At the end of each robot forearm a servo must be held so that it can swing a hand up to 100 degrees each way; four holders are needed a year. With the origin on the servo's output axis, which runs along y, and z toward the elbow, the forearm ends in a flat floor at z = 43 mm with M3 threads at (±11.5, ±6.8) and a 12 mm lead hole in its middle, while the servo has mounting faces at y = ±14.75 with M2.5 threads at x = ±15, z = 6.3 and 23.3, between which a 22 mm wide cover rises 3 mm and runs up to z = 32.5, and its case ends at z = 38.6. The hand's fork passes 19.4 mm from the mid-plane and 21 mm from the centre line, and a person may pull with 50 N, 180 mm beyond the axis.

A U of 1.9 mm 5052-H32, laser cut and bent twice, reaches from the floor down both sides of the servo. Its cheeks lie in the 3 mm step beside the raised cover: their outsides are 16.9 mm from the mid-plane and the button heads reach 18.3 mm, so the fork passes.

Each cheek is slotted 22.6 mm wide to straddle the cover, which leaves two prongs of 7.5 mm. The worst pull acts along the axis: 50 N x 222 mm = 11.1 N m at the web, or 349 N a cheek at 31.8 mm spacing. The web bends most, because this force acts 6.2 mm outside the heads of the floor's screws: 349 x 6.2 / 22.6 mm³ = 96 MPa, under the sheet's yield of about 190 MPa.

The cheeks stand 0.2 mm off the servo on each side so that it slides in, and the screws draw them up. The web repeats the floor's four screws and its lead hole.

The model, in CadQuery:

```python
"""Servo foot. Holds a medium servo at the end of a forearm; the origin is the servo's axis."""

import cadquery as cq

T, R = 1.9, 2  # aluminium sheet and its inside bend radius
K = T + R  # from a wall's outside to the end of the bend
CLEAR = {2: 2.4, 2.5: 2.9, 3: 3.4, 4: 4.5, 5: 5.5}
PLAY = 0.2  # a side, between a fork or channel and what slides into it; the screws draw it up
MEDIUM = dict(lug=14.75, cover=11, cover_end=-32.5, lugs=((15, -6.3), (15, -23.3), (8.5, -35.8)))
COVER_PLAY = 0.3
FOREARM = 171
LEAD_HOLE = 12
FORE_END = -128
FOOT_SCREW = (11.5, 6.8)
FOOT_HALF = 18.8


def pair(*points):
    """The points and their mirror images."""
    return [(side * u, v) for u, v in points for side in (-1, 1)]


MEDIUM_LUGS = pair(*MEDIUM["lugs"][:2])

top, inside = FOREARM + FORE_END, MEDIUM["lug"] + PLAY
toe, window = -MEDIUM["lugs"][0][1] - 4.5, MEDIUM["cover"] + COVER_PLAY


def block(half, end, radius):
    """Block from the toe up to end, with its long top edges rounded."""
    return (
        cq.Workplane("XY", origin=(0, 0, toe))
        .box(2 * FOOT_HALF, 2 * half, end - toe, centered=(True, True, False))
        .edges("|X and >Z")
        .fillet(radius)
    )


foot = block(inside + T, top, K).cut(block(inside, top - T, R))

# window for the servo's cover, open at the toe
opening = cq.Workplane("XY", origin=(0, 0, toe)).box(
    2 * window, 4 * inside, COVER_PLAY - MEDIUM["cover_end"] - toe, centered=(True, True, False)
)
foot = foot.cut(opening).edges("|Y").filter(lambda e: e.Center().z < top - K).fillet(2)

# servo screws, through both walls
lug_holes = (
    cq.Workplane("XZ")
    .pushPoints([(x, -v) for x, v in MEDIUM_LUGS])
    .circle(CLEAR[2.5] / 2)
    .extrude(2 * inside, both=True)
)
foot = foot.cut(lug_holes)

# forearm screws and the lead's hole
foot = (
    foot.faces(">Z")
    .workplane(origin=(0, 0, top))
    .rarray(2 * FOOT_SCREW[0], 2 * FOOT_SCREW[1], 2, 2)
    .hole(CLEAR[3])
    .faces(">Z")
    .workplane(origin=(0, 0, top))
    .hole(LEAD_HOLE)
)

result = foot
```
